Covers the rear left corner of a sprayer's body, joining a side cover to a tail panel; 200 a year. Datum: machine centreline, side-cover seam, body's lower edge. Inside faces: the side stands at 548.5 mm and rises 262 mm, then slopes inward to the deck at 455 mm, 316.5 mm up. The tail panel's edge stands at 356 mm, 220.5 mm behind the seam and 232 mm high, and then slopes to the deck's corner, 32 mm behind the seam. One nozzle lance needs 105 × 80 mm clear in the rear corner face, centred 82 mm from its outer edge and 192 mm up. Another passes the sloping top within 63 mm of x = 368 mm, 80 to 128 mm behind the seam. M6 screws 40 mm up, 14 mm behind the seam and 40 mm from the tail panel, enter a frame true to 0.7 mm. It meets rain and branches.

All the edges it meets are straight, so flat facets can join them and no die is needed at 200 a year. I fold four facets from one blank of 1.5 mm DC01: the diagonal corner face, a side strip, a triangle and a sloping strip. Three edges are bent, and the fourth is left open and welded. The four facets meet at the shoulder, where a round relief keeps the bends from tearing.

The diagonal face has a 118 × 91 mm window with rounded corners for its lance. The other lance's window is cut into the triangle and runs out at the edge, where the tail panel carries it on. Two 7.5 mm holes, one in the diagonal face and one in the side strip, leave the M6 screws room for the welded frame's tolerance.

CAD program (build123d, mm):

```python
"""Left tail corner, drawn as the right one and mirrored at the end.

x runs from the machine's centreline, y forward from the seam, and z up from the ground, 427 mm below the body's lower edge.
SEAM_Y, HOOP_Y and WINDOW_Y count from the machine's own origin, 410 mm ahead of the seam.
"""

import math
from build123d import *

RIGHT = (1, 0, 0)
COVER_HOLE = 7.5  # takes up the welded cage's tolerance
FLOOR_Z = 427
T = 1.5  # covers
SIDE_X, DECK_X, SHOULDER_Z, DECK_Z = 550, 455, 689, 745
INNER_X, INNER_Z = SIDE_X - T, DECK_Z - T
SEAM_Y, SEAM = (670, 94, -410), 2
END_X, BROW_Z = 356, 659
TAIL = (46, 32, 222)  # from the seam: side strip, top strip, end face
HOOP_Y = (667, 85, -420)
CORNER_SCREW_Z = 467
CORNER_SCREW_IN = 40
LANCE_X = (190, 368)
WINDOW_W = 126
WINDOW_Y = (-490, -538)
CORNER_WINDOW = (23, 141, 574, 665)  # along the facet from the side, and heights


def facing(point, way, x_dir=None):
    """A place at point, with its z along way."""
    return Plane(origin=point, z_dir=way, x_dir=x_dir).location


def outline(points, plane=Plane.XY):
    """A face through (u, v) or (u, v, corner radius)."""
    if sum(a[0] * b[1] - a[1] * b[0] for a, b in zip(points, points[1:] + points[:1])) < 0:
        points = points[::-1]
    with BuildSketch(plane) as sketch:
        Polygon(*[p[:2] for p in points], align=None)
        for u, v, *r in points:
            if r and r[0]:
                fillet(sketch.vertices().sort_by_distance((u, v, 0))[0], r[0])
    return sketch.sketch


def panel(u0, u1, v0, v1, r=0, plane=Plane.XY):
    return outline([(u0, v0, r), (u1, v0, r), (u1, v1, r), (u0, v1, r)], plane)


def boss(points, way, d, length, mode=Mode.ADD):
    with Locations(*[facing(p, way) for p in points]):
        Cylinder(d / 2, length, align=(Align.CENTER, Align.CENTER, Align.MIN), mode=mode)


def drill(points, way, d, depth):
    boss(points, way, d, depth, Mode.SUBTRACT)


def facet_plane(points):
    a, b, c = map(Vector, points[:3])
    return Plane(origin=a, x_dir=b - a, z_dir=(b - a).cross(c - b))


def folded(facets, folds, t, reliefs=()):
    """A sheet from its inside facets (anticlockwise from outside), bent with radius t between the pairs in folds."""
    planes, faces = [facet_plane(f) for f in facets], [Face(Wire.make_polygon(f)) for f in facets]
    shared = {(i, j): [Vector(p) for p in facets[i] if p in facets[j]] for i in range(len(facets)) for j in range(len(facets)) if i != j}
    setback = {pair: t * math.tan(math.radians(planes[pair[0]].z_dir.get_angle(planes[pair[1]].z_dir)) / 2) for pair in shared}
    for (i, j), edge in shared.items():
        if len(edge) == 2:
            back = setback[i, j] if (i, j) in folds or (j, i) in folds else 0.15
            band = Plane(origin=(edge[0] + edge[1]) / 2, x_dir=edge[1] - edge[0], z_dir=planes[i].z_dir)
            faces[i] = faces[i].cut(band * Face.make_rect((edge[1] - edge[0]).length + 8 * t, 2 * back)).face()
    for i, facet in enumerate(facets):
        for p in set(reliefs) & set(facet):
            faces[i] = faces[i].cut(Face(Wire.make_circle(2.5 * t, Plane(origin=p, z_dir=planes[i].z_dir)))).face()
    solids = [Solid.extrude(f, p.z_dir * t) for f, p in zip(faces, planes)]
    for i, j in folds:
        (a, b), n, m = shared[i, j], planes[i].z_dir, planes[j].z_dir
        along = n.cross(m).normalized()
        centre = a - (n + m) * (t / (1 + n.dot(m)))
        spans = [sorted((Vector(v) - centre).dot(along) for v in faces[k].vertices() if abs((Vector(v) - centre).cross(along).length - t) < 1e-4) for k in (i, j)]
        s0, s1 = max(s[0] for s in spans), min(s[-1] for s in spans)
        cut = Face(Wire.make_polygon([centre + along * s + n * r for s, r in ((s0, t), (s1, t), (s1, 2 * t), (s0, 2 * t))]))
        solids.append(Solid.revolve(cut, n.get_angle(m), Axis(centre, along)))
    return solids[0].fuse(*solids[1:], tol=1e-4).clean()


def pierce(face):
    extrude(face, 6, both=True, mode=Mode.SUBTRACT)


def end_points(end):
    """The inside corners of an end cover's right half, from its seam toward -y."""
    side, top, face = end
    return dict(seam_foot=(INNER_X, -SEAM / 2, FLOOR_Z), seam_shoulder=(INNER_X, -SEAM / 2, SHOULDER_Z), seam_deck=(DECK_X, -SEAM / 2, INNER_Z),
                foot=(INNER_X, -side, FLOOR_Z), shoulder=(INNER_X, -side, SHOULDER_Z), deck=(DECK_X, -top, INNER_Z),
                chin=(END_X, T - face, FLOOR_Z), brow=(END_X, T - face, BROW_Z))


def corner_plane(end):
    """The inside of the right corner facet: x runs from the end face to the side, y up."""
    p = end_points(end)
    return facet_plane([p["chin"], p["foot"], p["shoulder"]])


def corner_screw(end, side, lift=0, along=CORNER_SCREW_IN, z=CORNER_SCREW_Z):
    plane = corner_plane(end)
    p, n = plane.from_local_coords((along, z - FLOOR_Z, lift)), plane.z_dir
    return (side * p.X, p.Y, p.Z), (side * n.X, n.Y, 0)


def on_facet(plane, x, y):
    """The point of a sloping facet that lies over x and the machine's own y."""
    o, n, y = plane.origin, plane.z_dir, y - SEAM_Y[2]
    return Vector(x, y, o.Z - (n.X * (x - o.X) + n.Y * (y - o.Y)) / n.Z)


def window(plane, x, width, ys, r=6):
    spots = [plane.to_local_coords(on_facet(plane, x + i * width / 2, ys[j])) for i, j in ((-1, 0), (1, 0), (1, 1), (-1, 1))]
    pierce(outline([(p.X, p.Y, r) for p in spots], plane))


def end_corner(end):
    p = end_points(end)
    facets = [("chin", "foot", "shoulder", "brow"), ("foot", "seam_foot", "seam_shoulder", "shoulder"), ("brow", "shoulder", "deck"), ("shoulder", "seam_shoulder", "seam_deck", "deck")]
    return folded([[p[k] for k in f] for f in facets], [(0, 1), (0, 2), (1, 3)], T, [p["shoulder"]])


def make_right_tail_corner():
    p, facet = end_points(TAIL), corner_plane(TAIL)
    width = (Vector(p["foot"]) - Vector(p["chin"])).length
    near, far, z0, z1 = CORNER_WINDOW
    with BuildPart() as corner:
        add(end_corner(TAIL))
        pierce(panel(width - far, width - near, z0 - FLOOR_Z, z1 - FLOOR_Z, 9, facet))
        window(facet_plane([p["brow"], p["shoulder"], p["deck"]]), LANCE_X[1], WINDOW_W, WINDOW_Y)
        point, way = corner_screw(TAIL, 1)
        drill([point], way, COVER_HOLE, T)
        drill([(INNER_X, HOOP_Y[2] - SEAM_Y[2] - 4, CORNER_SCREW_Z)], RIGHT, COVER_HOLE, T)
    return corner.part


part = make_right_tail_corner()

with BuildPart() as other:
    add(part.mirror(Plane.YZ))

result = other.part
```
